- Back of a refrigerated benchtop centrifuge; it carries the lid's two hinges.
- Datum: bench; x right, y back. Outer face at y 295, against the tray's rear rim; tray floor at height 18.
- Tray screws: M5 at x 0/±328, height 33.
- Housing: side skins' inner faces x ±355.1, M5 at y 238, height 33; deck underside at 298.5. Its rear lip, 363 mm wide with a 1.5 mm inside bend, laps the wall's outer face; M5 at x ±165, height 285.
- Hinge leaves on the inner face: M5 at x ±200/±256, height 275; pin at height 311.
- Gas springs load the hinges with up to about 315 N backward and 625 N upward, both with the lid shut.
- Mains inlet: snaps into a 35 × 55 mm cut-out in 2.5 mm sheet, x 280, height 90.
- Protective earth: weld-on terminal with a 6.3 × 0.8 mm tab, on the inner face at x 320, height 70; a wire joins it to the earth screw in the tray.
- Network socket on a tray tab outside: 28 mm wide, x −275, top at 89.
- Drain hose: 14 mm, x 68, height 52.
- Warm condenser air leaves on the left.
- Yearly need: 3,000.

The lid pushes on this wall through its hinges, 278 mm above the tray screws. A backward push of 315 N there makes 88 N·m (315 × 0.278). A flat sheet held only at its foot would lean, so the wall is also screwed to the housing's lip near its top, and its sides turn forward 70 mm as stiffening flanges. These flanges take the housing's side screws too.

It is laser-cut and bent from 2.5 mm S235 steel and powder coated. The earth terminal, a separate piece that the program doesn't draw, is welded on before coating and its tab is masked. Powder coat insulates, so the screws alone are no sure earth for a wall that holds the mains inlet. The mains inlet's catches set the sheet's thickness.

The top edge is 2 mm lower between the hinges, to clear the inside bend of the lip. A notch 31 mm wide, open at the bottom, lets the network socket's body through and clears its tab by 1.5 mm. Because it is open below, the wall can be lowered into the tray with the socket already fitted.

Warm air leaves through 33 slots of 85 × 7 mm, about 190 cm² in all.

CAD program (build123d, mm):

```python
"""Rear wall."""

from build123d import *

WIDTH = 720
REAR = 295
FOOT_H = 15
DECK_Z = 300
TRAY_T, SKIN_T, WALL_T = 3, 1.5, 2.5
FLOOR_Z, UNDER_DECK = FOOT_H + TRAY_T, DECK_Z - SKIN_T
SIDE, NEST_PLAY = WIDTH / 2 - TRAY_T, 0.4  # inside the tray's rim; play for bends and paint between rim, housing and walls
WALL_X = SIDE - SKIN_T - 2 * NEST_PLAY
WALL_Z, WALL_RETURN = FLOOR_Z + 3.5, 70  # lower edge and side flanges of the walls
RIM_SCREW_Z, RIM_SCREW_X, RIM_SCREW_Y = 33, (-328, 0, 328), (-212, 238)
VENT_L, VENT_W, VENT_PITCH = 85, 7, 14
REAR_VENTS = (-140, 169)
INLET_AT = (280, 90)
NETWORK_AT = (-275, 65)
NETWORK_TAB = (28, 48)
LIP_SCREW_X = 165
LIP_SCREW_Z = 285
M6 = 6.6
CLINCH = {3: 4.2, 4: 5.4, 5: 6.4}  # holes for self-clinching nuts
AXIS_X = 68
HOSE_D = 14
HOSE_Z = 52
HINGE_X = 228
HINGE_SCREW_X = 28
HINGE_SCREW_Z = 275
LEAF_W = 90
X = Vector(1, 0, 0)
Y = Vector(0, 1, 0)
CUT, KEEP = Mode.SUBTRACT, Mode.INTERSECT
SIDES = (-1, 1)


def facing(at, way):
    """A place whose z axis points along way."""
    return Plane(at, x_dir=Y if way.X else X, z_dir=way).location


REAR_SCREWS = [facing((x, REAR + TRAY_T, RIM_SCREW_Z), Y) for x in RIM_SCREW_X]
SIDE_SCREWS = [facing((s * WIDTH / 2, y, RIM_SCREW_Z), X * s) for y in RIM_SCREW_Y for s in SIDES]
LIP_SCREWS = [facing((s * LIP_SCREW_X, REAR + SKIN_T, LIP_SCREW_Z), Y) for s in SIDES]
HINGE_SCREWS = [facing((s * HINGE_X + k * HINGE_SCREW_X, REAR, HINGE_SCREW_Z), Y) for s in SIDES for k in SIDES]
DRAIN_OUTLET = facing((AXIS_X, REAR, HOSE_Z), Y)


def block(x0, x1, y0, y1, z0, z1, mode=Mode.ADD):
    with Locations((x0, y0, z0)):
        Box(x1 - x0, y1 - y0, z1 - z0, align=Align.MIN, mode=mode)


def rod(d, z0, z1, at=((0, 0),), mode=Mode.ADD):
    with Locations(*at), Locations((0, 0, (z0 + z1) / 2)):
        Cylinder(d / 2, z1 - z0, mode=mode)


def bore(d, z0, z1, at=((0, 0),)):
    rod(d, z0, z1, at, CUT)


def flange(corner, out, up, width, height, t):
    """A square bend of inside radius t with its leg; corner is the middle of the outer corner line."""
    with BuildPart() as leg:
        with BuildSketch(Plane(corner, x_dir=out, z_dir=out.cross(up))):
            with Locations((-2 * t, 2 * t)):
                Circle(2 * t)
                Circle(t, mode=CUT)
                Rectangle(2 * t, 2 * t, align=(Align.MIN, Align.MAX), mode=KEEP)
            with Locations((0, 2 * t)):
                Rectangle(t, height - 2 * t, align=(Align.MAX, Align.MIN))
        extrude(amount=width / 2, both=True)
    return leg.part


def wall(y, inward, return_top):
    """An upright wall whose outer face is at y, with a flange inside each side of the housing."""
    with BuildPart() as panel:
        block(2 * WALL_T - WALL_X, WALL_X - 2 * WALL_T, *sorted((y, y + inward * WALL_T)), WALL_Z, UNDER_DECK)
        for s in SIDES:
            add(flange((s * WALL_X, y, (WALL_Z + return_top) / 2), X * s, Y * inward, return_top - WALL_Z, WALL_RETURN, WALL_T))
    return panel.part


with BuildPart() as rear:
    add(wall(REAR, -1, UNDER_DECK - 3))
    block(LEAF_W / 2 - HINGE_X, HINGE_X - LEAF_W / 2, REAR - WALL_T, REAR, UNDER_DECK - 2, UNDER_DECK, CUT)  # clears the lip's bend
    with BuildSketch(Plane.XZ.offset(-REAR)):
        with Locations(REAR_VENTS), GridLocations(VENT_L + 20, VENT_PITCH, 3, 11):
            SlotOverall(VENT_L, VENT_W)
        with Locations(INLET_AT):
            RectangleRounded(35, 55, 2)
        with Locations((NETWORK_AT[0], 0)):
            RectangleRounded(NETWORK_TAB[0] + 3, 2 * NETWORK_AT[1] + NETWORK_TAB[1] + 3, 4)
    extrude(amount=WALL_T, mode=CUT)
    bore(M6, -WALL_T, 0, HINGE_SCREWS)
    bore(HOSE_D + 0.2, -WALL_T, 0, [DRAIN_OUTLET])
    bore(CLINCH[5], -8, 0, REAR_SCREWS + SIDE_SCREWS[2:] + LIP_SCREWS)

result = rear.part
```
